A robot vacuum's dust bin slides out rearward and must hold 0.4 litre and 0.15 kg and survive drops. From the floor under the machine's centre, in mm, its bay spans 71 to 165 behind, 120 right to 68 left, drawing in to 100 right and 63 left at its front, and 10 to 78 up, and the machine's rear is round, radius 164.5. Dirty air enters a 96 × 18.4 front window, centred 8 left and 41.4 up. A filter 52 × 49 × 14 sits at the left, 76 to 128 behind, its outer face 62.5 left against the blower's seal. The floor under the dust is a separate door on 3 mm pins, 75.8 behind and 14.4 up, the right pin standing out of it from 96 to 99 right; its hooks catch 38 up, at 106 right, 94 behind and at 62 left, 137 behind. A separate sill, 40 to 62.5 left, 73 to 128 behind and 10 to 18 up, is welded on as the floor under the filter and holds the door's left pin. On top, a sprung release fixes 100 behind, 73.4 up; a switch is pressed 73.6 behind, 72 up. 500,000 a year.

The bin will be dropped, so I mould it in dark grey PC with 2.8 mm walls. PC cracks from sharp notches, though, and a sharp inner corner is one, so the dust space's corners are rounded: 1.2 mm where walls meet and 1 mm under the roof. The left hook still clears the corner beside it by nearly 0.2 mm.

The shell has a roof and sides but no floor. The door closes the dust space from below, which gives a wide opening for emptying and lets the core draw straight down. The space beside the filter is about 140 × 75 × 49 mm, or 0.5 litre, above the 0.4 asked for.

An inner wall forms the filter's pocket, open to the left so that the filter slides in sideways. Air passes through a window 38 mm wide in this wall, and a small ridge holds the filter. The front air window ends at 45 left, short of the pocket. Run on to 56 left, as asked, it would cut an 8 × 18.4 mm hole in the pocket's front wall, which only the filter's frame would fill. The window is thus 85 mm wide and misses the 96 mm asked by 11 mm. With the filter where it is asked for, a wider one would gain nothing, since the pocket and filter stand in the way of the air beyond that anyway. Before the bin is made, the lead engineer must either take the 85 mm window or have the filter moved.

The door's hooks catch in windows in the left and right walls; a dish round the narrow left one admits a fingertip. A lug under the right wall takes a hinge pin. Low runners guide the bin, and a chamfer at the front left corner leads the blower's seal on. On the roof, a boss takes the release's screw and a rib presses the switch.

CAD program (build123d, mm):

```python
"""Bin body."""

import math
from build123d import *

DRAFT = 0.6
LEAN = math.tan(math.radians(DRAFT))
PILOT = 2.3
PLAY = 0.15
SIDES = (1, -1)  # left, right
BODY_R = 164.5
SKIRT_Z = 18.3
DUCT_X = (-40, 45)  # the window ends short of the filter's pocket
DUCT_Z = (32.2, 50.6)
DUCT_R = 4
LINK_PIN_D = 3
BIN_PLAN = [(62.5, 73), (62.5, 140), (70, 156), (70, 175), (-125, 175), (-125, 117.3), (-111.3, 111), (-99, 73)]
BIN_Y = 73
BIN_X = 62.5
BIN_TOP = 70
BIN_WALL = 2.8
CORNER_R, ROOF_R = 1.2, 1  # inside the dust space, where walls meet and under the roof: PC cracks from sharp notches
DOOR_HINGE = (75.8, 14.4)
FILTER = (48, 76, 128)
FILTER_WINDOW = (85, 123)
RELEASE_W = 20
RELEASE_T = 2.2
RELEASE_Y = 100
RELEASE_Z = 73.4
CATCH_WIDTHS, CATCH_AT, LEFT_CATCH_Y = (18, 10.8), 22, 136.6  # a door catch at each side, which are pinched to empty the bin
CATCH_BARB_Z = 38
CATCH_TOP = 47.5
BIN_LUG_Y = 73.6


def polar(r, angle, at=(0, 0)):
    return at[0] + r * math.cos(math.radians(angle)), at[1] + r * math.sin(math.radians(angle))


def bearing(a, b):
    return math.degrees(math.atan2(b[1] - a[1], b[0] - a[0]))


BIN_SIDE = bearing(BIN_PLAN[-1], BIN_PLAN[-2])


def beside_bin(along, out):
    """A place along the bin's slanted right wall, and out from it."""
    return polar(out, BIN_SIDE + 90, polar(along, BIN_SIDE, BIN_PLAN[-1]))


ACROSS = Plane.YZ.location  # a piece drawn in (y, z) and pulled along x
ALONG = Plane.ZX.location  # a piece drawn in (z, x) and pulled along y


def outline(points):
    """A closed sketch; a third number rounds that corner."""
    corners = [p[:2] for p in points]
    if sum(a[0] * b[1] - b[0] * a[1] for a, b in zip(corners, corners[1:] + corners[:1])) < 0:
        corners.reverse()
    with BuildSketch() as sketch:
        Polygon(*corners, align=None)
        for x, y, r in (p for p in points if len(p) > 2 and p[2]):
            fillet(sketch.vertices().sort_by_distance((x, y, 0))[0], r)
    return sketch.sketch


def drawn(sketch, z0, z1, lean=DRAFT):
    """The sketch extruded from z0 to z1, its sides leaning in on the way."""
    with BuildPart() as feature:
        extrude(Pos(0, 0, z0) * sketch, amount=z1 - z0, dir=(0, 0, 1))
        if lean:
            draft([f for f in feature.faces() if abs(f.normal_at().Z) < 0.5], Plane.XY.offset(z0), lean if z1 > z0 else -lean)
    return feature.part


def plate(points, z0, z1, lean=DRAFT):
    return drawn(outline(points), z0, z1, lean)


def block(x0, x1, y0, y1, z0, z1, r=0, lean=DRAFT):
    return plate([(x0, y0, r), (x1, y0, r), (x1, y1, r), (x0, y1, r)], z0, z1, lean)


def pad(at, w, l, z0, z1, r=0, lean=DRAFT):
    return block(at[0] - w / 2, at[0] + w / 2, at[1] - l / 2, at[1] + l / 2, z0, z1, r, lean)


def post(at, d, z0, z1, lean=DRAFT):
    """A round boss or core, d across at z0 and narrower toward z1."""
    base = Plane((*at, z0), x_dir=(0, 1, 0), z_dir=(0, 0, z1 - z0))
    length = abs(z1 - z0)
    return Solid.make_cone(d / 2, d / 2 - length * math.tan(math.radians(lean)), length, base) if lean else Solid.make_cylinder(d / 2, length, base)


def bore(at, d, z0, z1):
    return post(at, d, z0, z1, 0)


def pilot(at, d, mouth, end):
    """A cored hole for a thread-forming screw, d across half way down."""
    return post(at, d + abs(end - mouth) * LEAN, mouth, end)


def cross_bore(at, d, x0, x1):
    """A hole along x through (y, z)."""
    return bore(at, d, x0, x1).moved(ACROSS)


def cut(*tools):
    add(list(tools), mode=Mode.SUBTRACT)


def keep(tool):
    add(tool, mode=Mode.INTERSECT)


def bin_plan(grow):
    with BuildSketch() as plan:
        add(outline(BIN_PLAN))
        if grow:
            offset(amount=grow, kind=Kind.INTERSECTION)
    return plan.sketch


def duct_section(grow, y0, y1, lean=DRAFT):
    return block(DUCT_Z[0] - grow, DUCT_Z[1] + grow, DUCT_X[0] - grow, DUCT_X[1] + grow, y0, y1, DUCT_R + grow, lean).moved(ALONG)


def bin_skin(inset, z0, z1):
    with BuildPart() as skin:
        add(drawn(bin_plan(-inset), z0, z1))
        keep(post((0, 0), 2 * (BODY_R - inset), z0, z1))
    return skin.part


DOOR_LUG = [(-99, BIN_Y), (-96.1, BIN_Y), (-98.1, 79.2), (-101, 79.2)]  # under the right wall
DOOR_PIN_SEAT = LINK_PIN_D + PLAY
CATCH_PLACES = [Pos(*beside_bin(CATCH_AT, 0)) * Rot(0, 0, BIN_SIDE), Pos(BIN_X, LEFT_CATCH_Y) * Rot(0, 0, -90)]  # on the bin's right and left wall, y outward


def catch_sides(z0, z1, reach):
    """The room outside each catch, as a slide along x leaves it."""
    corners = [[tuple((place * Pos(s * (wide / 2 - 1.2), -4)).position)[:2] for s in SIDES] for place, wide in zip(CATCH_PLACES, CATCH_WIDTHS)]
    return [plate([a, b, *[(x + math.copysign(reach, x), y) for x, y in (b, a)]], z0, z1, 0) for a, b in corners]


def catch_windows(reach):
    return catch_sides(CATCH_BARB_Z - 0.05, CATCH_TOP - 1.2, reach)


def catch_dish(reach):
    """Lets a fingertip into the left catch's narrow window."""
    return block(LEFT_CATCH_Y - 7, LEFT_CATCH_Y + 5.4, CATCH_BARB_Z - 4, CATCH_TOP + 3, BIN_X - 1.4, BIN_X + reach, 3, 0).moved(ACROSS)


def filter_barb(grow):
    """A ridge on the front wall of the filter's pocket, ramped both ways; grown, the groove in the filter."""
    x, y = FILTER[0] + 7, FILTER[1]
    ridge = [(x - 1.3 - grow, y - 1), (x - 1.3 - grow, y), (x - grow, y + 1.1 + grow), (x + 1 + grow, y + 1.1 + grow), (x + 4 + grow, y), (x + 4 + grow, y - 1)]
    return plate(ridge, BIN_TOP - BIN_WALL, SKIRT_Z, 0) if grow else plate(ridge, BIN_TOP - BIN_WALL, 48)


def sill_tongue(grow, beyond):
    """Locates the sill for welding."""
    return block(FILTER[0] - grow, BIN_X + beyond, FILTER[1] - 2 - grow, FILTER[1] - 1 + grow, SKIRT_Z, SKIRT_Z + 0.8, lean=0)


filter_x, filter_front, filter_rear = FILTER
roof = BIN_TOP - BIN_WALL
with BuildPart() as body:
    add(bin_skin(0, SKIRT_Z, BIN_TOP))
    cut(plate([(BIN_X - 5, BIN_Y - 2.5), (BIN_X + 2.2, BIN_Y + 5.5), (BIN_X + 2.2, BIN_Y - 2.5)], BIN_TOP, SKIRT_Z + 2))  # leads the blower's seal on
    add([block(BIN_X - 1, BIN_X + 2.8, y0, y1, SKIRT_Z, SKIRT_Z + 2, lean=0) for y0, y1 in ((BIN_Y + 0.5, filter_front), (filter_rear, 139))])  # runners
    add(plate([(-98, 74), (-102.6, 74), (-107.6, 89), (-103, 89)], SKIRT_Z, SKIRT_Z + 2, 0))
    with BuildPart(mode=Mode.SUBTRACT) as room:
        add(bin_skin(BIN_WALL, SKIRT_Z, roof))
        cut(block(filter_x - 2.8, BIN_X + 2, BIN_Y - 2, filter_rear + 2.8, roof, SKIRT_Z))
        fillet([e for e in room.edges() if abs(e.tangent_at().Z) > 0.5], CORNER_R)
        cut(post((0, RELEASE_Y), 6.4, roof, 62))
        fillet([e for e in room.edges() if e.center().Z > roof - 0.1], ROOF_R)
    add([post((0, RELEASE_Y), 7, BIN_TOP, RELEASE_Z), plate(DOOR_LUG, SKIRT_Z, 10.8)])
    add([pad((0, y), RELEASE_W - 1, 1.6, BIN_TOP, RELEASE_Z + RELEASE_T) for y in (RELEASE_Y - 5.9, BIN_LUG_Y + 0.8)])  # one keeps the release straight, the other presses the bin switch
    cut(block(filter_x, BIN_X + 5, filter_front, filter_rear, SKIRT_Z, roof), block(filter_x - 4, filter_x + 1, *FILTER_WINDOW, SKIRT_Z, roof - 4))
    cut(duct_section(0, BIN_Y - 1, BIN_Y + 4, 0), pilot((0, RELEASE_Y), PILOT, RELEASE_Z, 64), cross_bore(DOOR_HINGE, DOOR_PIN_SEAT, -110, -90))
    add(filter_barb(0))
    cut(*catch_windows(10), catch_dish(10), sill_tongue(0.05, 5))

result = body.part
```
